Lower half of a motor's terminal box, 3,000 a year, splash-proof and earthed. Datum: middle of its underside, x rearward, z up; it stands on a housing at z = −1 with a sponge gasket between.

- Housing threads: M4 at x = −22.5 and 20, y = ±23; earth M4 at (−3, 23).
- A terminal board is held through the floor by M3 screws at (−22.5, 2.05) and (−22.5, −12.45).
- Lead grommet for a 34 × 10 mm slot in a 3 mm panel, long in y, centred at x = 11.5.
- Receptacles on the rear face, x = 32.5, z = 16: signal at y = −15.5, opening 18, M2.5 screws 20.6 mm square; power at y = 15, opening 20, screws 19.8 mm square. Screws reach up to 4 mm in.
- The lid, 65 mm wide, meets a plane rising 25° rearward through z = 20 at x = 0, with a 1 mm gasket gap; M4 screws at y = ±36.5.

Thin walls, ears and feet in one piece at this volume point to die casting, in A380. The die opens square to the sloping joint. Upright rear wall and level floor then lean 25° or more from the pull and release freely; only the other walls need 1° of draft.

Floor and walls are 3 mm. The rear wall is 6.8 mm, because the M2.5 threads are blind and their drill points stop about 0.8 mm short of the inside, so none of these screws opens a leak.

Feet 1 mm high stand under the floor screws. They set the gasket's squeeze and, faced bare, carry the earth; one is a bar that also backs the terminal board's screws. Inside, a raised pad gives the earth lug a machined face. The two lid ears are 12 mm across and carry 1 mm pads, which set the upper gap. A rim 2 mm proud widens the sealing face.

The model, in build123d:

```python
"""Box base."""

import math
from build123d import *

DRAFT = 1
CORE_DRAFT = 2
CLEAR = {2.5: 2.9, 3: 3.4, 4: 4.5}  # screw: its clearance hole
PITCH = {2.5: 0.45, 3: 0.5, 4: 0.7, 6: 1}
BOX_W = 65
BOX_H = 40.5
SLOPE = 25
GASKET_GAP, FOOT_D, EAR_PAD_D = 1, 8.2, 7  # feet and pads take the screws' force and set the gaskets' squeeze; they stay bare and carry the earth
BOX_STOCK = 0.5  # on the feet and the earth pad
JOINT_H = 20  # of the base's sloping face, at mid-length
JOINT_L = BOX_W / math.cos(math.radians(SLOPE))
RIM_OUT = 2
RIM_T = 1.8
RIM_R = 4
EAR_Y = 36.5
EAR_D = 12
EAR_TIP_D = 8
EAR_DEPTH = 5
LID_SCREW = 4
BOX_WALL = 3
BOX_FLOOR = 3
BOX_BACK = 6.8
BOX_SCREW = 4
BOX_SCREW_X = (-22.5, 20)
BOX_SCREW_Y = 23
LEAD_SLOT_X = 11.5
GROMMET_L = 34
GROMMET_W = 10
EARTH_XY = (-3, 23)
EARTH_PAD_D = 9
EARTH_PAD_H = 1
EARTH_SPOT_D = 10
SOCKET_H = 16
SOCKET_SCREW = 2.5
SOCKET_TAP_DEPTH = 4.7
SIGNAL = dict(y=-15.5, flange=26.2, t=1.6, holes=20.6, d=19, long=13.5, bore=15, back=17.5, hole=18, gap=0.4)  # MIL-C-26482 shell 12
POWER = dict(y=15, flange=25, t=2.5, holes=19.8, d=23, long=17, bore=19, back=19.8, hole=20, gap=0)  # M23
BOARD_XY = (-12, -5.2)
STUD_PITCH = 14.5
BOARD_SCREW = 3
UP = (Align.CENTER, Align.CENTER, Align.MIN)
JOINT = Plane((0, 0, JOINT_H), x_dir=(1, 0, math.tan(math.radians(SLOPE))), z_dir=(-math.tan(math.radians(SLOPE)), 0, 1))
LID_SEAT = JOINT.offset(GASKET_GAP)


def corners(x, y):
    return [(x, y), (-x, y), (-x, -y), (x, -y)]


def lean(length, angle):
    return length * math.tan(math.radians(angle))


BOX_SCREWS = [(x, side * BOX_SCREW_Y) for x in BOX_SCREW_X for side in (-1, 1)]
BOARD_EARS = [(BOX_SCREW_X[0] - BOARD_XY[0], side * STUD_PITCH / 2) for side in (-1, 1)]
BOARD_SCREWS = [(BOARD_XY[0] + x, BOARD_XY[1] + y) for x, y in BOARD_EARS]
SOCKET_SCREWS = [(socket["y"] + u, SOCKET_H + v) for socket in (SIGNAL, POWER) for u, v in corners(socket["holes"] / 2, socket["holes"] / 2)]
EARS = [(0, -EAR_Y), (0, EAR_Y)]


def rounded(points):
    """A closed outline through (x, y) or (x, y, corner radius)."""
    spots, bends = [Vector(p[:2]) for p in points], []
    for k, (spot, point) in enumerate(zip(spots, points)):
        radius = point[2] if len(point) > 2 else 0
        back, on = (spots[k - 1] - spot).normalized(), (spots[(k + 1) % len(spots)] - spot).normalized()
        half = math.radians(back.get_angle(on)) / 2
        reach, rise = radius / math.tan(half), radius / math.sin(half) - radius
        bends.append((spot + back * reach, spot + (back + on).normalized() * rise, spot + on * reach) if radius else (spot,))
    edges = []
    for before, bend in zip(bends[-1:] + bends, bends):
        edges.append(Edge.make_line(before[-1], bend[0]))
        if len(bend) > 1:
            edges.append(Edge.make_three_point_arc(*bend))
    return Face(Wire(edges))


def turned(points):
    """The solid that an outline of (radius, z) or (radius, z, corner radius) sweeps about z."""
    with BuildPart() as solid:
        revolve(Plane.XZ * rounded(points), axis=Axis.Z)
    return solid.part


def drilled(d, depth, tap=None, tap_depth=0, sink=None):
    """The room of a blind hole from z = 0 downward: drill with its point, thread at its major diameter, countersink."""
    mouth = tap or d
    edge = [(sink / 2, 0), (mouth / 2, (mouth - sink) / 2)] if sink else [(mouth / 2, 0)]
    thread = [(tap / 2, -tap_depth), (d / 2, -tap_depth)] if tap else []
    return turned([(0, 0), *edge, *thread, (d / 2, -depth), (0, -depth - lean(d / 2, 20))])


def tapped(size, depth):
    return drilled(size - PITCH[size], depth + 2 * PITCH[size], size, depth)


def box_rim():
    """The outline of the sloping joint, with an ear for each screw."""
    with BuildSketch() as rim:
        RectangleRounded(JOINT_L + 2 * RIM_OUT, BOX_W + 2 * RIM_OUT, RIM_R)
        SlotCenterToCenter(2 * EAR_Y, EAR_D, rotation=90)
        fillet(rim.vertices().filter_by(lambda v: abs(v.X) < EAR_D and abs(v.Y) < EAR_Y - 1), 1.5)
    return rim.sketch


def base_feet():
    """Under each screw through the floor: a bar at the front, for box and terminal board, and three round ones."""
    front, rear = BOX_SCREW_X
    with BuildSketch() as feet:
        with Locations((front, 0)):
            SlotCenterToCenter(2 * BOX_SCREW_Y, FOOT_D, rotation=90)
        with Locations(*BOX_SCREWS[2:], EARTH_XY):
            Circle(FOOT_D / 2)
    return feet.sketch


def base_wedge(wall, floor, back, radius):
    """The base's outside, or with walls its room: it leaves the die square to the joint."""
    with BuildPart() as wedge:
        with BuildSketch(JOINT), Locations((BOX_H / 2, 0)):
            Rectangle(JOINT_L + BOX_H - 2 * wall, BOX_W - 2 * wall)
        extrude(amount=-BOX_H, taper=DRAFT)
        with Locations((BOX_W / 2 - back, 0, floor)):
            Box(2 * BOX_W, 2 * BOX_W, BOX_H, align=(Align.MAX, Align.CENTER, Align.MIN), mode=Mode.INTERSECT)
        fillet(wedge.edges().filter_by(lambda edge: JOINT.to_local_coords(edge.center()).Z < -0.1), radius)
    return wedge.part


def base_casting():
    with BuildPart() as casting:
        add(base_wedge(0, 0, 0, 1.2))
        extrude(JOINT * box_rim(), amount=-RIM_T, taper=CORE_DRAFT)
        with Locations(JOINT.location * Rot(180, 0, 0)), Locations(*EARS):
            Cone(EAR_D / 2 - 0.3, EAR_TIP_D / 2, EAR_DEPTH, align=UP)
        with Locations(JOINT), Locations(*EARS):
            Cone(EAR_PAD_D / 2, EAR_PAD_D / 2 - lean(GASKET_GAP, 5), GASKET_GAP, align=UP)
        extrude(base_feet(), amount=GASKET_GAP + BOX_STOCK, dir=(0, 0, -1), taper=SLOPE + 5)
        add(base_wedge(BOX_WALL, BOX_FLOOR, BOX_BACK, 1), mode=Mode.SUBTRACT)
        with Locations((*EARTH_XY, BOX_FLOOR)):
            Cone(EARTH_PAD_D / 2 + lean(EARTH_PAD_H, SLOPE + 5), EARTH_PAD_D / 2 - lean(BOX_STOCK, SLOPE + 5), EARTH_PAD_H + BOX_STOCK, align=UP)
    return casting.part


with BuildPart() as base:
    add(base_casting())
    split(bisect_by=Plane.XY.offset(-GASKET_GAP), keep=Keep.TOP)
    with Locations((*EARTH_XY, BOX_FLOOR + EARTH_PAD_H)):  # the earth lug's spot face
        Cylinder(EARTH_SPOT_D / 2, 2 * BOX_STOCK, align=UP, mode=Mode.SUBTRACT)
    with BuildSketch(Plane.XY.offset(-GASKET_GAP)):
        with Locations((LEAD_SLOT_X, 0)):
            SlotOverall(GROMMET_L, GROMMET_W, rotation=90)
        with Locations(*BOX_SCREWS, EARTH_XY):
            Circle(CLEAR[BOX_SCREW] / 2)
        with Locations(*BOARD_SCREWS):
            Circle(CLEAR[BOARD_SCREW] / 2)
    extrude(amount=GASKET_GAP + BOX_FLOOR + EARTH_PAD_H, mode=Mode.SUBTRACT)
    with Locations(Plane.YZ.offset(BOX_W / 2)):
        for socket in (SIGNAL, POWER):
            with Locations((socket["y"], SOCKET_H)):
                Hole(socket["hole"] / 2, BOX_BACK + 1)
        with Locations(*SOCKET_SCREWS):
            add(tapped(SOCKET_SCREW, SOCKET_TAP_DEPTH), mode=Mode.SUBTRACT)
    with Locations(LID_SEAT), Locations(*EARS):
        Hole(LID_SCREW / 2, GASKET_GAP + EAR_DEPTH)

result = base.part
```
